On the back of a safe's lock sits a small catch. It holds up a sprung safety pin for as long as the lock is in place. When the lock is punched inward off the door, the catch must go with it and let the pin fall.

Datum: the middle of the lock's rear face. The lock offers two M4 threads, 10 deep, 12 to each side on the horizontal centre line. The pin is vertical, 59 to one side and 12 toward the door from the rear face. It is 10 in diameter, with a neck of 6 between heights 18.5 and 21, and its spring pushes down with 11 N. The pin's bracket ends 2 in front of the rear face and reaches up to 13. The door's lining is 11.5 behind the rear face.

Indoors, 2,000 a year.

The load is only 11 N, so the direction of release decides the shape. The catch is a fork whose slot opens toward the door. When the lock is driven inward, the fork draws off the neck, if it has room to travel.

One piece of 2 mm S235 does it, laser cut, bent once and zinc plated. The flat part lies on the lock with two 4.5 mm holes for M4 screws, and passes 2 behind the pin's bracket. With its screw heads it takes about 5 of the 11.5 mm in front of the lining.

At the pin, a strip 20 wide rises to 21 and bends 13 toward the door, just past the pin's axis. This flange lies between heights 19 and 21, so the pin's shoulder rests on it, and it stays 6 above the bracket. Its slot is 6.6 wide for the 6 mm neck, so the fork doesn't bind as it leaves.

The fork's travel sets the flange's length. The screw heads meet the lining after 11.5 − 5.1 = 6.4 mm. Beside the slot the pin's shoulder reaches √(5² − 3.3²) = 3.8 behind the pin's axis, so the fork's tips must draw back from 13 to 8.2. The pin is free after 4.8 mm, with 1.6 to spare, and the tips still reach 1 past its axis. A flange that reaches 15 needs 6.8 mm, which is 0.4 too much, and the pin then falls only if the lining gives way.

The part in CadQuery (millimetres):

```python
"""Relocker plate. Lies on the lock's back; its fork holds the relocker pin up by the neck."""

import cadquery as cq

DOOR_T = 12
KEYPAD_X = 48
CONTROL_Z = 23
LOCK_T = 30
HARD_T = 4
MOUNT_T = 8
LOCK_Y = DOOR_T + HARD_T + MOUNT_T
RELOCK_X = 107
RELOCK_Y = 42
YOKE_W = 20
FORK_T = 2
FORK_Z = 44
FORK_SCREWS = 24
NECK_D = 6

x, top, reach = RELOCK_X - KEYPAD_X, FORK_Z - CONTROL_Z, LOCK_Y + LOCK_T - RELOCK_Y
half = top - 3 * FORK_T

plate = (
    cq.Workplane("XY")
    .moveTo((x - FORK_SCREWS) / 2, 0)
    .rect(FORK_SCREWS + x, 2 * half)
    .rarray(FORK_SCREWS, 1, 2, 1)
    .circle(2.25)
    .extrude(-FORK_T)
)

# A strip FORK_T thick, bent at inside radius FORK_T; it ends 1 past the pin's axis,
# so that the fork clears the pin before the screw heads meet the door's lining
yoke = (
    cq.Workplane("YZ", origin=(x, 0, 0))
    .moveTo(-half, -FORK_T)
    .lineTo(top - 2 * FORK_T, -FORK_T)
    .tangentArcPoint((top, FORK_T), relative=False)
    .lineTo(top, reach + 1)
    .lineTo(top - FORK_T, reach + 1)
    .lineTo(top - FORK_T, FORK_T)
    .tangentArcPoint((top - 2 * FORK_T, 0), relative=False)
    .lineTo(-half, 0)
    .close()
    .extrude(YOKE_W / 2, both=True)
)

neck_slot = (
    cq.Workplane("XZ", origin=(x, top, reach + 3))
    .slot2D(6.6 + NECK_D + 0.6, NECK_D + 0.6, 90)
    .extrude(FORK_T)
)

result = plate.union(yoke).cut(neck_slot)
```
